Spinning with a toy drone's rotor at up to 3,550 rpm, this weighted bar tends to keep its plane when the drone tips, and a link passes the difference to the blades. It rocks about a level axis square to its length, on 1 mm pins in a boss 6.6 mm long. The mast sleeve inside it is 4.32 mm across on one rotor and 3.86 mm on the other, and should stop it at 14° and 20°. A steel slug of 3 x 4.6 mm sits 39 mm out at each end. The link takes a 2.4 mm ball, 7.3 mm from the mast and 120° from the bar's one arm; the other rotor needs the mirror image. Drones fall on floors, so it must bend and not snap. Two go in each of 50,000 drones a year.

The bar needs weight at its ends and toughness between them. I mould it in nylon, PA6, and leave the weight to the steel slugs, pressed into 2.95 mm holes in round pucks of 8 mm. The pucks' rounded edges are kind to fingers.

The arms taper from 2.5 mm at the ring to about 1.5 mm at the pucks. A loaded puck of about 0.45 g pulls 0.00045 × 0.039 × 372² = 2.4 N, or 1.4 MPa in the thin end, so the arm can stay slender and flexible.

The middle is a ring 3 mm high with an opening 5.2 mm wide. Its edges meet the 4.32 mm sleeve at 14° and the 3.86 mm sleeve at 20°, so the ring itself is the stop. Ears on the ring give the pins a longer bearing.

One ball is enough. Turned over, the same bar is its own mirror image for the other rotor.

CAD program (FreeCAD, mm):

```python
"""Stabilizer bar."""

import FreeCAD as App
import Part
from FreeCAD import Vector

PRESS = 0.05
BAR_LEAD = 54
PIN_D = 1
PIN_PLAY = 0.15
TRUNNION_BOSS_D, TRUNNION_BOSS_HALF, PIVOT_PLAY = 2.6, 3.3, 0.12
BALL_R = 7.3
BALL_D = 2.4
NECK_D = 1.2
LINK_TURN = 24  # from square to the blades, away from the bar: a hub tilts half as far as its bar, so no blade reaches the other rotor
BAR_RING_H, BAR_WINDOW, BAR_RING, BAR_EAR, BAR_ROOT_D, BAR_TIP_D = 3, 2.6, (3.9, 4.7), 5.3, 2.2, 1.5
PUCK_X, PUCK_D, PUCK_H, PUCK_EDGE = 39, 8, 4.6, 1.8
WEIGHT_D = 3

X, Y, Z = Vector(1, 0, 0), Vector(0, 1, 0), Vector(0, 0, 1)


def rounded_block(half_x, half_y, half_z, radius):
    """A block centred on the origin, with rounded upright edges."""
    block = Part.makeBox(2 * half_x, 2 * half_y, 2 * half_z, Vector(-half_x, -half_y, -half_z))
    upright = [e for e in block.Edges if e.BoundBox.ZLength > half_z]
    return block.makeFillet(radius, upright)


def ball_stud(root):
    """A ball on a tapered neck, along +y."""
    neck = BALL_R - BALL_D / 2 - 0.1
    taper = Part.makeCone(NECK_D / 2 + 0.4, NECK_D / 2, neck - root, Vector(0, root, 0), Y)
    stem = Part.makeCylinder(NECK_D / 2, BALL_R - neck, Vector(0, neck, 0), Y)
    ball = Part.makeSphere(BALL_D / 2, Vector(0, BALL_R, 0), Y)
    return taper.multiFuse([stem, ball]).removeSplitter()


def make_bar():
    ring = rounded_block(BAR_RING[0], BAR_RING[1], BAR_RING_H / 2, 2.8)
    parts = [Part.makeCylinder(TRUNNION_BOSS_D / 2, 2 * BAR_EAR, Vector(0, -BAR_EAR, 0), Y)]

    puck = Part.makeCylinder(PUCK_D / 2, PUCK_H, Vector(0, 0, -PUCK_H / 2))
    puck = puck.makeFillet(PUCK_EDGE, [e for e in puck.Edges if isinstance(e.Curve, Part.Circle)])

    holes = []
    for side in (1, -1):
        out = X * side
        parts.append(Part.makeCone(BAR_ROOT_D / 2 + 0.2, BAR_ROOT_D / 2 - 0.2, 14 - BAR_WINDOW, out * BAR_WINDOW, out))
        parts.append(Part.makeCone(BAR_ROOT_D / 2 - 0.2, BAR_TIP_D / 2, PUCK_X - 14, out * 14, out))
        parts.append(puck.translated(out * PUCK_X))
        holes.append(Part.makeCylinder((WEIGHT_D - PRESS) / 2, PUCK_H + 2, Vector(side * PUCK_X, 0, -PUCK_H / 2 - 1)))

    parts.append(ball_stud(BAR_RING[0] - 0.1).rotated(Vector(0, 0, 0), Z, BAR_LEAD - LINK_TURN))
    bar = ring.multiFuse(parts).removeSplitter()

    holes.append(rounded_block(BAR_WINDOW, TRUNNION_BOSS_HALF + PIVOT_PLAY, BAR_RING_H, 1.2))
    holes.append(Part.makeCylinder((PIN_D + PIN_PLAY) / 2, 2 * BAR_EAR + 2, Vector(0, -BAR_EAR - 1, 0), Y))
    for hole in holes:
        bar = bar.cut(hole)
    return bar.removeSplitter()


result = make_bar()
Part.show(result)
```
